We need the swinging half of a clamp that holds a front derailleur on a 31.8 mm seat tube. Datum: the tube's axis at mid-height, x square to the split and toward your half, y toward the bolt.

- Hinge: a fixed 4 mm pin parallel to the tube at x -3.7, y -20.9, in a fork with an 8.4 mm slot. The slot's floor is 5.5 mm from the pin, and the cheeks end at a 5.1 mm radius round it.
- Bolt: M5 x 16 socket cap along x at y 23, with a 10 mm washer 1 mm thick. The fixed lug's threaded face is at x -1. Keep 2 mm between the lugs and at least 6 mm of thread engaged.
- A reducing shim locates by a 2.1 mm peg, 1.3 mm long, on the x axis.

The bolt pulls 5 kN and the hinge takes 5.4 kN. The half must open past 90 degrees to go round the tube. It is in view, in rain and salt. 150,000 a year.

The ring works in tension, so I forge it in 6061-T6, then mill and drill it, polish it and anodise it. It is 3.5 mm thick at mid-height and crowned toward the edges. The bolt pulls 23 mm from the tube's axis and the ring's section stands 17.5 mm from it, so the ring carries 5,000 × 23 / 17.5, about 6,600 N. At the peg's hole about 38 mm² of section takes 6,600 / 38, about 174 MPa, and forged 6061-T6 yields at 240 MPa or more.

The tongue is 8.2 mm high, which leaves 0.1 mm each side in the fork. Its 4.1 mm bore turns freely on the pin, and bearing pressure is 5,400 / (4 × 7.6), about 180 MPa. A 6 mm radius hollow beside the tongue lets it roll past the tube as the band opens.

The lug's face stands at x 1, which gives the 2 mm gap. The washer's seat is sunk to x 7.5. That leaves 6.5 mm of lug under the washer and 16 - 1 - 8.5 = 6.5 mm of thread engaged. The shim's peg gets a 2 mm hole, 1.4 mm deep, for a light press fit.

The forging has 3 degrees of draft on both edges.

CAD program (CadQuery, mm):

```python
"""Band."""

from math import acos, atan2, cos, degrees, hypot, radians, sin, sqrt, tan
import cadquery as cq

DRAFT = 3
LEAD_IN = 0.3
TUBE_D = 31.8
BAND_R, BAND_H, CROWN = 19.4, 8.1, 2.2
HINGE_R, HINGE_ANGLE, KNUCKLE_R = 21.2, -84, 5.1
HINGE_HOLE = 4.1
TONGUE_H = 4.1
HINGE_ROOM = 5.5
DISC_R = 16
RELIEF_R = 6
SHOULDER_ANGLE = 200
ROUGH_BORE = (0, -2.5, -9.5)
SPLIT_ANGLE = 16  # taken off HINGE_ANGLE to give the hinge's angle from the x axis
LUG_GAP = 2
LUG_TIP = 28.5
BAND_LUG = 10
CLAMP_Y, CLAMP_SEAT, CLAMP_SEAT_D, CLAMP_HOLE = 23, 7.5, 10.5, 5.5
PEG_D = 2
PEG_HOLE = 1.4


def polar(r, angle, centre=(0, 0)):
    return centre[0] + r * cos(radians(angle)), centre[1] + r * sin(radians(angle))


BAND_HINGE = polar(HINGE_R, HINGE_ANGLE - SPLIT_ANGLE)
TONGUE_DISC = polar(DISC_R - HINGE_ROOM, SHOULDER_ANGLE, BAND_HINGE)
TONGUE_RELIEF = polar(KNUCKLE_R + RELIEF_R, 90, BAND_HINGE)  # lets the tongue roll past the tube


def belt(circles, z):
    """A wire wrapped anticlockwise round circles (u, v, radius) at height z; a negative radius is a hollow."""
    runs = []
    for (u, v, r), (p, q, s) in zip(circles, circles[1:] + circles[:1]):
        out = degrees(atan2(q - v, p - u) - acos((r - s) / hypot(p - u, q - v)))
        runs.append((polar(r, out, (u, v)), polar(s, out, (p, q))))
    outline = cq.Workplane("XY", origin=(0, 0, z)).moveTo(*runs[0][0])
    for (start, end), following in zip(runs, runs[1:] + runs[:1]):
        outline = outline.lineTo(*end).tangentArcPoint(following[0], relative=False)
    return outline.close().val()


def crowned(circles, parting, straight=()):
    """A band half before it is bored: crowned outside, but hardly on the straight circles, with draft on both edges."""
    sections = [
        belt([(x, y, r - less) for x, y, r in circles] + [(x, y, r - less / 5) for x, y, r in straight], z)
        for z, less in ((-BAND_H - 0.2, CROWN), (0, 0), (BAND_H + 0.2, CROWN))
    ]
    edge = BAND_H - 40 * tan(radians(DRAFT))
    drafted = (
        cq.Workplane("XZ", origin=(parting, 0, 0))
        .polyline([(-40, -edge), (0, -BAND_H), (40, -edge), (40, edge), (0, BAND_H), (-40, edge)])
        .close()
        .extrude(40, both=True)
        .edges(">Z or <Z")
        .fillet(20)
    )
    # round the rims, but not the parting line
    return (
        cq.Workplane(obj=cq.Solid.makeLoft(sections))
        .intersect(drafted)
        .edges("not |Y")
        .filter(lambda e: abs(e.Center().z) > BAND_H / 2)
        .fillet(1)
    )


def lug(reach):
    """The circles that outline a clamp lug, from the ring out and on past the split."""
    hollow = (reach + 5, sqrt((BAND_R + 5.5) ** 2 - (reach + 5) ** 2), -5)
    return [hollow, (reach - 3.5, LUG_TIP - 3.5, 3.5), (-8, LUG_TIP - 2.5, 3.5)]


def band_forging():
    return crowned([(0, 0, BAND_R), *lug(BAND_LUG)], BAND_HINGE[0], [ROUGH_BORE, (*BAND_HINGE, KNUCKLE_R)])


tube = cq.Workplane("XY").circle(TUBE_D / 2).extrude(20, both=True)
relief = cq.Workplane("XY").center(*TONGUE_RELIEF).circle(RELIEF_R).extrude(20, both=True)

# What lies beyond the lug's face
split_room = cq.Workplane("XY").box(40, 50, 40, centered=False).translate((LUG_GAP / 2 - 40, 0, -20))

discs = (
    cq.Workplane("XY")
    .pushPoints([(*TONGUE_DISC, TONGUE_H + 3), (*TONGUE_DISC, -TONGUE_H - 3)])
    .cylinder(6, DISC_R)
)

# The hinge bore, with a lead-in at each end
hinge_bore = (
    cq.Workplane("XZ", origin=(*BAND_HINGE, 0))
    .polyline([
        (0, -TONGUE_H),
        (HINGE_HOLE / 2 + LEAD_IN, -TONGUE_H),
        (HINGE_HOLE / 2, -TONGUE_H + LEAD_IN),
        (HINGE_HOLE / 2, TONGUE_H - LEAD_IN),
        (HINGE_HOLE / 2 + LEAD_IN, TONGUE_H),
        (0, TONGUE_H),
    ])
    .close()
    .revolve(360, (0, 0), (0, 1))
)

clamp_hole = cq.Workplane("YZ", origin=(0, CLAMP_Y, 0)).circle(CLAMP_HOLE / 2).extrude(12)
clamp_seat = cq.Workplane("YZ", origin=(CLAMP_SEAT, CLAMP_Y, 0)).circle(CLAMP_SEAT_D / 2).extrude(20 - CLAMP_SEAT)

# The room that a 140 degree drill leaves
peg_hole = (
    cq.Workplane("XY", origin=(TUBE_D / 2, 0, 0))
    .polyline([(-3, 0), (-3, PEG_D / 2), (PEG_HOLE, PEG_D / 2), (PEG_HOLE + PEG_D / 2 * tan(radians(20)), 0)])
    .close()
    .revolve(360, (0, 0), (1, 0))
)

result = (
    band_forging()
    .cut(tube)
    .cut(relief)
    .cut(split_room)
    .cut(discs)
    .cut(hinge_bore)
    .cut(clamp_hole)
    .cut(clamp_seat)
    .cut(peg_hole)
)
```
